Please seal the joint between a pump's bell housing and the steel lid of its oil tank, 40 a year.

From the pump's axis: the housing's flange is 350 mm across and flat. The lid is a laser-cut plate, 20 mm thick and not machined at this joint. It has a 256 mm opening, into which a 255 mm collar of the housing reaches. Four M16 bolts on a 300 mm circle, at 45 degrees to the main axes, pass through the joint into the lid.

Hydraulic oil splashes the joint from below. The tank breathes, so there is no pressure. A motor stands on the flange and must not rock. The joint is opened only when the pump is overhauled.

An unmachined lid is never quite flat, and splashing oil finds every low spot. A soft sheet takes that up where a thin paper gasket might not. I choose NBR, which stands hydraulic oil, 2 mm thick, and count on the bolts to squeeze it to 1.6 mm. Thicker rubber would let the motor move more.

The ring covers the whole flange, from 256 mm to 350 mm. That gives a band 47 mm wide, which spreads the bolts' force and keeps the motor from rocking. The bore clears the housing's collar by 0.5 mm all round.

Four holes of 17.5 mm let the M16 bolts through and hold the gasket in place during assembly. Forty pieces a year do not pay for a cutting die, so the sheet is laser cut.

The model, in build123d:

```python
"""Bell gasket."""

import math
from build123d import *

UP = (Align.CENTER, Align.CENTER, Align.MIN)
M6, M8, M10, M12, M16, M20 = (6, 1, 5), (8, 1.25, 6.8), (10, 1.5, 8.5), (12, 1.75, 10.2), (16, 2, 14), (20, 2.5, 17.5)
CLEAR = {M6: 6.6, M8: 9, M10: 11, M12: 13.5, M16: 17.5, M20: 22}


def sin(angle):
    return math.sin(math.radians(angle))


def cos(angle):
    return math.cos(math.radians(angle))


def polar(radius, angle):
    return Vector(radius * cos(angle), radius * sin(angle))


def circle_of(radius, count, first=0):
    return [tuple(polar(radius, first + 360 * k / count))[:2] for k in range(count)]


GASKET_T = 2
LID_BORE = 256
MOTOR_BOLTS = circle_of(150, 4, 45)  # IEC 180 B5 flange
MOTOR_FLANGE_D = 350

with BuildPart() as gasket:
    Cylinder(MOTOR_FLANGE_D / 2, GASKET_T, align=UP)
    Hole(LID_BORE / 2)
    with Locations(*MOTOR_BOLTS):
        Hole(CLEAR[M16] / 2)

result = gasket.part
```
